- Last intermediate gear of a small servo; it passes 0.148 N m to the output at stall, at up to 200 rpm otherwise.
- Datum: its lower face, z = 0, which rides on another gear. Fixed steel pin, 1.5 across.
- Output wheel: 27 teeth, module 0.6, 20 degrees, shift -0.08, tip diameter 17.07, at 11.2 centres, z 0 to 5. Ratio 2.7:1; backlash 0.09, of which the wheel gives 0.03. Its broad tips swell in damp air.
- Above that wheel, the output's hub comes within 8 mm of this axis.
- Driver, on the opposite side at 9.75 centres: 10 teeth, module 0.45, shift +0.2, tip diameter 5.67, z 2.8 to 8.3. Ratio 3.3:1; backlash 0.08, of which the driver gives 0.01.
- Roof: a boss 3.4 across comes down round the pin to z 7.85; other ribs stay above z 8.7.
- 200,000 a year, greased.

At stall the output teeth push back with 0.148 / 0.00303 = 49 N, so the pinion gets the coarse module 0.6 and the full height under the wheel, 5.3 mm. It has 10 teeth, 7.5 over the tips, and 1.73 mm of nylon between roots and bore. The roots lie 0.17 below the output wheel's tips, so that their corners stay free when swollen.

The wheel above has 33 teeth, 3 wide and 15.54 across, which passes the output's hub by 0.23. It is cored from below between hub and rim, leaving a 1.5 web; solid, it would sink and pull the teeth out of round.

A recess 0.7 deep in the top lets the roof's boss in. The gear can then use the height to z 8.3 and still has 0.25 of end play. The bore is 7.6 long, five pin diameters.

PA6 is moulded with teeth and bore in one half, fed through three gates in wells on the web.

CAD program (CadQuery, mm):

```python
"""Third gear."""

import math
import cadquery as cq


class Mesh:
    def __init__(self, module, pinion, wheel, centres, shift, pinion_addendum, wheel_addendum, pinion_thinning, backlash):
        self.module = module
        self.pinion, self.wheel = pinion, wheel
        self.centres, self.shift = centres, shift
        self.pinion_addendum, self.wheel_addendum = pinion_addendum, wheel_addendum
        self.pinion_thinning, self.backlash = pinion_thinning, backlash


PIN_CENTRES, OUTPUT_CENTRES = 9.75, 11.2
MESH_3 = Mesh(0.45, 10, 33, PIN_CENTRES, 0.2, 1.1, 0.8, 0.01, 0.08)
MESH_4 = Mesh(0.6, 10, 27, OUTPUT_CENTRES, 0.25, 1, 0.8, 0.06, 0.09)
PRESSURE_ANGLE, TIP_ROOM = 20, 0.13
OUTPUT_TIP_ROOM = 0.17  # the output wheel's broad tips need deeper roots in their pinion
GEAR_BORE = 1.53
TIP_GAP = 0.25
ROOT_R = 0.3  # inside corners of the mouldings
GATE_D, GATE_STUB, GATE_WELL_D, GATE_WELL_DEPTH = 0.6, 0.2, 1.5, 0.3  # each gear is fed by three pin gates, which break off in wells
GATE_R = {"first": 3, "second": 5.2, "third": 3.6, "output": 4.3}
GEAR_1_TOP = 25.5
GEAR_3_WHEEL_Z, GEAR_3_HUB_TOP, GEAR_3_TOP, GEAR_3_WEB, GEAR_3_RIM_D = 30.8, 33.1, 33.8, 1.5, 11
ROOF_BOSS_D = 3.4


def level(z):
    return cq.Workplane("XY", origin=(0, 0, z))


def hanging(z):
    """A plane at height z that faces down."""
    return cq.Workplane(cq.Plane(origin=(0, 0, z), xDir=(1, 0, 0), normal=(0, 0, -1)))


def lean(height, angle):
    """What a drafted wall moves in over this height."""
    return height * math.tan(math.radians(angle))


def involute(angle):
    return math.tan(angle) - angle


def toothed(plane, module, teeth, shift, thinning, tip, root, turn=0.0):
    """An involute gear's outline between the radii tip and root, with round roots; the first tooth stands `turn` pitches from +x."""
    angle = math.radians(PRESSURE_ANGLE)
    pitch_r = module * teeth / 2
    base = pitch_r * math.cos(angle)

    def half(r):
        at_pitch = (math.pi / 2 + 2 * shift * math.tan(angle)) / teeth - thinning / (2 * pitch_r)
        return at_pitch + involute(angle) - involute(math.acos(min(base / r, 1)))

    def at(r, a):
        return (r * math.cos(a), r * math.sin(a))

    foot, step = root + 0.3 * module, 2 * math.pi / teeth
    flank = 0.55 * base + 0.45 * tip
    outline = plane.moveTo(*at(foot, turn * step - half(foot)))
    for k in range(teeth):
        mid = (k + turn) * step
        outline = (
            outline
            .lineTo(*at(base, mid - half(base)))
            .threePointArc(at(flank, mid - half(flank)), at(tip, mid - half(tip)))
            .threePointArc(at(tip, mid), at(tip, mid + half(tip)))
            .threePointArc(at(flank, mid + half(flank)), at(base, mid + half(base)))
            .lineTo(*at(foot, mid + half(foot)))
            .threePointArc(at(root, mid + step / 2), at(foot, mid + step - half(foot)))
        )
    return outline.close()


def wheel_shift(mesh):
    angle, teeth = math.radians(PRESSURE_ANGLE), mesh.pinion + mesh.wheel
    working = math.acos(mesh.module * teeth / 2 * math.cos(angle) / mesh.centres)
    return (involute(working) - involute(angle)) * teeth / (2 * math.tan(angle)) - mesh.shift


def pinion_tip(mesh):
    return mesh.module * (mesh.pinion / 2 + mesh.shift + mesh.pinion_addendum)


def wheel_tip(mesh):
    return mesh.module * (mesh.wheel / 2 + wheel_shift(mesh) + mesh.wheel_addendum)


def pinion(plane, mesh, turn=0.5, room=TIP_ROOM):
    return toothed(plane, mesh.module, mesh.pinion, mesh.shift, mesh.pinion_thinning, pinion_tip(mesh), mesh.centres - wheel_tip(mesh) - room, turn)


def wheel(plane, mesh, turn=0.0):
    return toothed(plane, mesh.module, mesh.wheel, wheel_shift(mesh), mesh.backlash - mesh.pinion_thinning, wheel_tip(mesh), mesh.centres - pinion_tip(mesh) - TIP_ROOM, turn)


def gate_wells(gear, face):
    """Three wells in a face, given as a plane that looks into the gear; what is left of each gate stays below the face."""
    cone = cq.Solid.makeCone(GATE_WELL_D / 2, GATE_WELL_D / 2 - lean(GATE_WELL_DEPTH, 20), GATE_WELL_DEPTH)
    stub = cq.Solid.makeCylinder(GATE_D / 2, GATE_STUB, cq.Vector(0, 0, GATE_WELL_DEPTH - GATE_STUB))
    well = cone.cut(stub)
    return face.polarArray(GATE_R[gear], 0, 360, 3).eachpoint(lambda place: well.moved(place), True)


under, height = GEAR_3_WHEEL_Z - GEAR_1_TOP, GEAR_3_TOP - GEAR_1_TOP
gear = pinion(level(0), MESH_4, turn=0, room=OUTPUT_TIP_ROOM).extrude(under)
gear = gear.union(wheel(level(under), MESH_3, turn=0.5).extrude(height - under))

# The wheel is cored from below between hub and rim, and from above for the roof's boss
core = (
    level(under)
    .circle(GEAR_3_RIM_D / 2)
    .circle(pinion_tip(MESH_4) + 0.15)
    .extrude(height - under - GEAR_3_WEB)
    .faces(">Z").edges().fillet(ROOT_R)
)
boss_room = cq.Solid.makeCone(
    ROOF_BOSS_D / 2 + TIP_GAP,
    ROOF_BOSS_D / 2 + 2 * TIP_GAP,
    GEAR_3_TOP - GEAR_3_HUB_TOP,
    cq.Vector(0, 0, GEAR_3_HUB_TOP - GEAR_1_TOP),
)
gear = gear.cut(core).cut(boss_room).cut(gate_wells("third", hanging(height)))
gear = gear.faces("<Z").workplane().cskHole(GEAR_BORE, GEAR_BORE + 2 * 0.3, 90)

result = gear
```
